If a robot's control fails, its base or shoulder joint runs at full speed into an end stop. A cast lug then strikes a polyurethane bush, and this part holds the bush.

- Bush: 56 mm outside and 30 mm long, standing on a flat milled seat. Its bore can be made to suit.
- Under the seat lies a boss of ductile iron, 42 mm deep and about 48 mm across near its foot, which may be machined.
- Load: about 120 kN sideways, centred up to 17 mm above the seat.
- After such a hit the part may be slightly bent and need replacing, but it must not break or let the bush fly off.
- It must come out from above with hand tools.
- Coolant mist reaches it.
- Two per robot, 600 a year.

The hit bends the pin at the seat with 120 kN × 17 mm = 2.04 kN m. The moment still grows in the socket, until the iron has taken up the load. With even pressure that is 6.7 mm down, where it reaches 120 kN × (17 + 6.7 / 2) mm = 2.44 kN m. Quenched and tempered 42CrMo4 yields at about 750 N/mm². At 28 mm, with a 9 mm hole, the plastic modulus is 3,537 mm³, so the pin carries 2.65 kN m before it folds, 9% more than the hit's 2.44. A 24 mm pin would carry only 1.64. The outer fibres do yield in a full hit, which the brief allows.

The pin stands 30 mm deep in a socket in the boss, so the socket takes the side load. One M8 screw through the middle only keeps the pin in, and its head sinks into a 15 mm counterbore. The pressure on the socket is high and is still to be tested: the upper 18.3 mm push back against the hit and the lower 11.7 mm the other way, which takes about 640 N/mm² even when evenly spread, more than common ductile iron's yield point.

A 36 mm head, 3 mm thick, keeps the bush on. The pin is turned from bar in one piece and blackened against rust.

CAD program (FreeCAD, mm):

```python
"""Stop pin."""

import FreeCAD as App
import Part
from FreeCAD import Vector

CLEAR = {3: 3.4, 4: 4.5, 5: 5.5, 6: 6.6, 8: 9, 10: 11}
SINK = {3: 6.5, 4: 8, 5: 10, 6: 11, 8: 15, 10: 18}  # counterbores
PLAY = 0.03  # of a pilot in its bore, off the pilot
STOP_PIN = dict(d=28, socket=30, head=36, thick=3, seat=24, thread=12)
STOP_BUSH = (56, 30)


def turned(points):
    """A body of revolution about z, from the points of its half section, anticlockwise."""
    section = Part.Face(Part.makePolygon(points + points[:1]))
    return section.revolve(Vector(0, 0, 0), Vector(0, 0, 1), 360)


def stepped(start, outside, inside, edge=0.5):
    """The half section of a turned piece, from steps (diameter, z at which it ends); its outer corners are chamfered."""
    chains = []
    for steps in (outside, inside):
        chain, begin = [], start
        for d, end in steps:
            chain += [Vector(d / 2, 0, begin), Vector(d / 2, 0, end)]
            begin = end
        chains.append(chain)
    points, cut = chains[0] + chains[1][::-1], []
    for before, here, after in zip(points[-1:] + points[:-1], points, points[1:] + points[:1]):
        a, b = before - here, after - here
        size = min(edge, 0.4 * a.Length, 0.4 * b.Length)
        if a.cross(b).y > 0:
            cut += [here + a * (size / a.Length), here + b * (size / b.Length)]
        else:
            cut.append(here)
    return cut


def pin_profile(pin, bush):
    """The socket's mouth is at z = 0, and the head keeps the bush on."""
    end = bush[1] + pin["thick"]
    return stepped(-pin["socket"], [(pin["d"] - PLAY, bush[1]), (pin["head"], end)], [(CLEAR[8], pin["seat"]), (SINK[8], end)])


STOP_PROFILE = pin_profile(STOP_PIN, STOP_BUSH)

result = turned(STOP_PROFILE)
Part.show(result)
```
